A small aircraft carries its camera under a thin frame plate. Two of these parts, 45 mm apart, give the camera's screws something to hold in.

Positions run along the part from its middle; its top lies against the plate.
- Frame: a 2 mm plate with 3.4 mm holes at ±32 mm. M3 x 8 screws come down through them.
- Payload: M3 screws come up from below at ±22.5 mm. The plate has no holes there.
- Load: the payload weighs 2.5 kg. In a hard landing at three times its weight, each part takes 37 N.
- A socket's flange near one end begins 6.5 mm to the side of the screw line.
- Payloads are changed often, outdoors and in rain.
- 600 a year.

The load is small: 37 N over two screws. What matters is a thread that survives many payload changes, and four holes in the right places.

A piece of flat 6061-T6 bar does this. It is sawn to 80 mm, tapped in a jig and anodised against rain. The bar is 10 mm wide, which leaves 5 mm on each side of the screw line and clears the socket's flange by 1.5 mm.

It is 6 mm thick. An M3 x 8 screw through the 2 mm plate then uses the whole thread and ends flush with the underside, so nothing stands out against the payload. Six millimetres is also two screw diameters of thread for the payload.

All four holes are tapped right through, so the bar fits either way up and either way round. One limit follows: a payload screw that reaches in more than 6 mm presses on the plate.

The part in CadQuery (millimetres):

```python
"""Payload rail."""

import cadquery as cq

RAIL_Y = 22.5
RAIL_SIZE = (80, 10, 6)
RAIL_SCREWS = 32
TAP = 3

rail = (
    cq.Workplane("XY")
    .box(*RAIL_SIZE, centered=(True, True, False))
    .faces(">Z")
    .workplane()
    # the inner holes of the two rails are the payload's 45 mm square
    .pushPoints([(x, 0) for x in (-RAIL_SCREWS, -RAIL_Y, RAIL_Y, RAIL_SCREWS)])
    .hole(TAP)
)

result = rail
```
